Some customers have only a small chamber port, so each of our 400 ion pumps a year gets an adapter from its CF100 inlet to CF40. Both flanges follow ISO 3669 and share one axis.

| | Pump side | Chamber side |
|---|---|---|
| Bolts | 16 M8 on 130.3 mm | 6 M6 on 58.7 mm, through holes in the chamber's flange |
| Gasket recess | 120.6 mm | 48.3 mm |
| Knife edge | 115.3 mm | 41.9 mm |

The pump's flange is 152 mm across and 20 mm thick. Its bolts are M8 × 50, with 1.6 mm washers and 6.8 mm nuts.

The pump is estimated to take 55 to 64 L/s at its inlet. Less is accepted here, but lose as little as you can, and keep the adapter short. Test gas must reach the large gasket from the rim.

The whole pump may hang from the small bolts: 21.1 kg, or 207 N. The part sees ultra-high vacuum inside and bakes at 350 °C.

Both seals fit into one disc, 152 mm across and only 20 mm thick, with a knife edge on each face. A tube between two flanges would add length and hold back more gas. I turn it from 304L, which bites into copper and bears the bake.

The bore is 38 mm, just inside the small knife edge. It passes about 11.6 × 11.3 cm² × 0.66 = 87 L/s. In series with the pump's 55 to 64 L/s, that leaves an estimated 34 to 37 L/s.

The six M6 holes lie inside the large knife edge, so a through hole would open into the vacuum. They are blind: 14 mm deep, with 11 mm of thread. Behind them 20 − 14 − 1.2 = 4.8 mm of metal remains. A hanging pump loads each screw with only 207 / 6 = 35 N.

Sixteen 8.4 mm holes take the M8 bolts, which reach 1.6 mm past their nuts. Two 1.5 mm grooves on the pump side lead test gas from the rim to the gasket.

The model, in OpenSCAD:

```openscad
// Reducer.

$fn = 96;
BODY_FN = 288;
eps = 0.01;

// CF100
CF100_OUTSIDE = 152;
CF100_THICK = 20;
CF100_RECESS = 120.6;
CF100_KNIFE = 115.3;
CF100_CIRCLE = 130.3;
CF100_BOLTS = 16;
CF100_HOLE = 8.4;

// CF40
CF40_RECESS = 48.3;
CF40_KNIFE = 41.9;
CF40_CIRCLE = 58.7;
CF40_BOLTS = 6;
CF40_SCREW = 6;

KNIFE_DEPTH = 0.65;
KNIFE_FLOOR = 1.2;
KNIFE_BACK = 0.2;
KNIFE_ANGLE = 20;
KNIFE_LAND = 0.55;  // the flank ends in a flat as wide as the lathe tool, below the gasket's rim
LEAK_GROOVE_W = 1.5;
INLET_CHAMFER = 1;
REDUCER_BORE = 38;
REDUCER_HOLE_DEPTH = 14;
REDUCER_THREAD_DEPTH = 11;

// Half the section of a CF gasket's room, below a face at height 0.
module knife_recess(recess, knife, land = KNIFE_LAND) {
    wall = recess / 2;
    tip = knife / 2;
    root = KNIFE_DEPTH + (wall - land - tip) * tan(KNIFE_ANGLE);
    polygon([
        [0, eps], [0, -KNIFE_FLOOR], [tip - KNIFE_BACK, -KNIFE_FLOOR], [tip, -KNIFE_DEPTH],
        [wall - land, -root], [wall, -root], [wall, eps]
    ]);
}

module bolt_circle(circle, bolts) {
    for (i = [0 : bolts - 1])
        rotate([0, 0, (i + 0.5) * 360 / bolts])
            translate([circle / 2, 0, 0])
                children();
}

// Half the section of the flange, with its chamfered rim and its bore.
module flange_section(outside, thick, bore, edge) {
    r = outside / 2;
    polygon([
        [bore / 2, 0], [bore / 2, -thick], [r - edge, -thick],
        [r, -thick + edge], [r, -edge], [r - edge, 0]
    ]);
}

// Two grooves lead test gas to the inlet gasket.
module leak_grooves() {
    for (a = [90, 270])
        rotate([0, 0, a])
            translate([0, 0, -KNIFE_FLOOR])
                linear_extrude(KNIFE_FLOOR + eps)
                    hull()
                        for (d = [CF100_RECESS, CF100_OUTSIDE])
                            translate([d / 2, 0])
                                circle(d = LEAK_GROOVE_W);
}

module reducer() {
    difference() {
        rotate_extrude($fn = BODY_FN)
            difference() {
                flange_section(CF100_OUTSIDE, CF100_THICK, REDUCER_BORE, INLET_CHAMFER);
                knife_recess(CF100_RECESS, CF100_KNIFE);  // CF100 toward the pump
                translate([0, -CF100_THICK])  // CF40 toward the chamber
                    mirror([0, 1])
                        knife_recess(CF40_RECESS, CF40_KNIFE);
            }

        bolt_circle(CF100_CIRCLE, CF100_BOLTS)
            translate([0, 0, -CF100_THICK - eps])
                cylinder(d = CF100_HOLE, h = CF100_THICK + 2 * eps);

        leak_grooves();

        translate([0, 0, -CF100_THICK - eps])
            bolt_circle(CF40_CIRCLE, CF40_BOLTS) {
                cylinder(d = CF40_SCREW, h = REDUCER_THREAD_DEPTH + eps);
                cylinder(d = CF40_SCREW - 1, h = REDUCER_HOLE_DEPTH + eps);
            }
    }
}

reducer();
```
